This plate is the backbone of an 85 g indoor quadcopter; everything bolts to it. Datum: centre of the plate, nose toward -x, sizes in mm.

- Motors hang below at (±28.3, ±28.3), each on three M1.4 screws on a 6.6 circle. One screw points directly away from the nearer of (0, ±18). A 2.8 shaft clip turns level with the plate, and the shaft must be reachable from above.
- Circuit boards hang on M2 screws at (±18, 0) and (0, ±18). A battery lies over the first pair, whose 4 mm, 90 degree heads must be flush.
- M2 screws for guards and mounts: (-28, ±8.4), (48.8, ±15), (-50.5, ±13.8).
- Crossing mounts: 5.7 wide at x 0, 5.2 wide at x -28.
- Keep x 24 to 48.5, |y| up to 6.2 open for solder joints.
- A camera tilts in the nose, through the plate's level: keep everything forward of x -31 open, |y| up to 8.5.
- Thrust is 0.72 N a motor; a crash puts 20 N on one.
- Air must pass. Low price comes before the last grams.
- 500 a year.

All the fixings lie in one plane, so a flat sheet does the job. I rout it from 2 mm glass-epoxy (FR4): no tooling, and cheaper than carbon.

Only bars join the screw points, so the air stays free. Arms 3.6 mm wide run from each motor to the hole at (0, ±18). With 27 mm free, 20 N gives 20 x 27 / (3.6 x 2²/6) = 225 MPa, which the laminate bears; thrust gives 8 MPa. Braces 2 mm wide tie the motors to nose and tail. Two 2.4 mm rails form the spine, with cross bars under the mounts and the battery's screws. The rails spread toward the nose and have no bar there, so the camera swings free.

Each motor pad has a 3.4 mm hole, 0.3 mm clear of the clip all round, through which the shaft is supported from above. The tail bar is cut back to 2.4 mm in the middle for the solder joints. Inside corners have at least the cutter's 1 mm radius. The two screw holes under the battery are countersunk to 4.4 mm afterwards.

CAD program (FreeCAD, mm):

```python
"""Main plate. Spine, arms and braces in one piece."""

import math
import FreeCAD as App
import Part
from FreeCAD import Vector

WHEELBASE = 80
MOTOR_XY = WHEELBASE / 2 / math.sqrt(2)
STACK_PITCH = 25.5  # standard whoop board pattern, M2, turned 45 degrees
STACK_R = STACK_PITCH / math.sqrt(2)
NOSE_X, NOSE_Y = -50.5, 13.8
FRONT_X, FRONT_Y = -28, 8.4
TAIL_X, TAIL_Y = 48.8, 15
M2_CLEAR = 2.2
FLAT_D = 4
FLAT_RIM = 0.2
M14_CLEAR = 1.5
PLATE_T = 2
ARM_W, BRACE_W, BRACE_TAIL_Y = 3.6, 2, 13.6
RAIL_W, CROSS_W = 2.4, 3.6  # the cross bars lie under pack and mounts
RAIL_TAIL_Y, RAIL_NOSE_Y, RAIL_KINK_X, RAIL_FLARE_X = 7.8, 12.2, -38, STACK_R + 5
PAD_LOBE_R, PAD_HOLE_D = 1.9, 3.4
BOSS_R, TAIL_W, TAIL_HALF = 2.9, 5, 17.6
STACK_BOSS_R, STACK_SINK_D = 3.3, FLAT_D + 2 * FLAT_RIM  # the heads under the pack lie flush
TAIL_END = TAIL_X + TAIL_W / 2
ROUTER_R = 1
GUARD_SCREWS = [(FRONT_X, FRONT_Y), (0, STACK_R), (TAIL_X, TAIL_Y)]
LOOP_W = 5.7
PORTAL_W = 5.2
PORTAL_OUT = 11.4
POST_R = 1
FOOT_PCD = 6.6

UP = Vector(0, 0, PLATE_T)


def outline(corners):
    """A flat face through corners (x, y)."""
    points = [Vector(x, y, 0) for x, y in corners]
    return Part.Face(Part.makePolygon(points + points[:1]))


def block(x, width, half):
    """A bar across the plate, centred on (x, 0)."""
    return Part.makeBox(width, 2 * half, PLATE_T, Vector(x - width / 2, -half, 0))


def disc(x, y, radius):
    """A round of plate thickness."""
    return Part.makeCylinder(radius, PLATE_T, Vector(x, y, 0))


def round_corners(solid, radius):
    """Fillet all upright edges."""
    return solid.makeFillet(radius, [e for e in solid.Edges if e.BoundBox.ZLength > PLATE_T / 2])


MOTORS = [(-1, -1), (-1, 1), (1, 1), (1, -1)]  # front left, front right, rear right, rear left
LOBES = (60, 180, 300)


def arm_place(sx, sy):
    """At a motor's centre, with x along its arm toward the stack."""
    angle = math.degrees(math.atan2(sy * (STACK_R - MOTOR_XY), -sx * MOTOR_XY))
    return App.Placement(Vector(sx * MOTOR_XY, sy * MOTOR_XY, 0), App.Rotation(Vector(0, 0, 1), angle))


def motor_screw_places():
    r = FOOT_PCD / 2
    return [arm_place(*m).multVec(Vector(r * math.cos(math.radians(a)), r * math.sin(math.radians(a)), 0))
            for m in MOTORS for a in LOBES]


def plate_screw_places():
    return [(x, side * y) for x, y in GUARD_SCREWS + [(NOSE_X, NOSE_Y)] for side in (-1, 1)]


def plate_sink_places():
    return [(side * STACK_R, 0, PLATE_T) for side in (-1, 1)]


def route(wire, amount):
    """The face inside a wire, offset by amount and back."""
    return Part.Face(wire).makeOffset2D(amount).makeOffset2D(-amount)


motor_front, motor_rear, rail_kink = (-MOTOR_XY, MOTOR_XY), (MOTOR_XY, MOTOR_XY), (RAIL_KINK_X, RAIL_NOSE_Y)
bars = [((0, STACK_R), motor_front, ARM_W), ((0, STACK_R), motor_rear, ARM_W),
        (motor_front, (NOSE_X, NOSE_Y), BRACE_W), (motor_rear, (TAIL_X, BRACE_TAIL_Y), BRACE_W)]
rail = [(TAIL_X, RAIL_TAIL_Y), (RAIL_FLARE_X, RAIL_TAIL_Y), rail_kink, (NOSE_X, RAIL_NOSE_Y)]
tip = FOOT_PCD / 2 + 2 * PAD_LOBE_R
pad = outline([(tip * math.cos(math.radians(a)), tip * math.sin(math.radians(a))) for a in LOBES]).extrude(UP)
pad = round_corners(pad, PAD_LOBE_R)

pieces = []
for side in (-1, 1):
    for a, b, width in bars:
        start, end = Vector(a[0], side * a[1], 0), Vector(b[0], side * b[1], 0)
        along = end - start
        bar = Part.makeBox(along.Length, width, PLATE_T, Vector(0, -width / 2, 0))
        turn = App.Rotation(Vector(0, 0, 1), math.degrees(math.atan2(along.y, along.x)))
        pieces.append(bar.transformed(App.Placement(start, turn).toMatrix()))
    pieces.append(outline([(x, side * (y + RAIL_W / 2)) for x, y in rail]
                          + [(x, side * (y - RAIL_W / 2)) for x, y in reversed(rail)]).extrude(UP))

# Cross bars under the loop, the stack screws, the front mount and the rear mount
pieces += [block(0, LOOP_W, STACK_R), disc(0, -STACK_R, LOOP_W / 2), disc(0, STACK_R, LOOP_W / 2)]
pieces.append(block(STACK_R, CROSS_W, RAIL_TAIL_Y))
pieces.append(block(-STACK_R, CROSS_W, RAIL_NOSE_Y - RAIL_W / 2))
pieces += [disc(x, 0, STACK_BOSS_R) for x in (-STACK_R, STACK_R)]
pieces.append(block(FRONT_X, PORTAL_W, PORTAL_OUT))
pieces.append(round_corners(block(TAIL_X, TAIL_W, TAIL_HALF), POST_R))
plan = pieces[0].multiFuse(pieces[1:])
# room for the power socket's solder lugs
plan = plan.cut(block(TAIL_END - RAIL_W - TAIL_W / 2, TAIL_W, RAIL_TAIL_Y - RAIL_W / 2))

# Motor pads
pads = [pad.transformed(arm_place(*m).toMatrix()) for m in MOTORS]
bosses = [disc(NOSE_X, y, BOSS_R) for y in (-NOSE_Y, NOSE_Y)]
plan = plan.multiFuse(pads + bosses).removeSplitter()

# out and back: the router leaves every inside corner round
floor = min(plan.Faces, key=lambda f: f.CenterOfMass.z)
rim = floor.OuterWire
windows = [w for w in floor.Wires if not w.isSame(rim)]
plate = route(rim, ROUTER_R).extrude(UP)
cuts = [route(w, -ROUTER_R).extrude(UP) for w in windows]

cuts += [disc(x, y, M2_CLEAR / 2) for x, y in plate_screw_places()]
cuts += [disc(p.x, p.y, M14_CLEAR / 2) for p in motor_screw_places()]  # 3 x M1.4 on 6.6: the foot of an 11xx motor
cuts += [disc(sx * MOTOR_XY, sy * MOTOR_XY, PAD_HOLE_D / 2) for sx, sy in MOTORS]

sink_depth = (STACK_SINK_D - M2_CLEAR) / 2  # 90 degree heads
for x, y, z in plate_sink_places():
    cuts.append(disc(x, y, M2_CLEAR / 2))
    cuts.append(Part.makeCone(M2_CLEAR / 2, STACK_SINK_D / 2, sink_depth, Vector(x, y, z - sink_depth)))

result = plate.cut(cuts).removeSplitter()
Part.show(result)
```
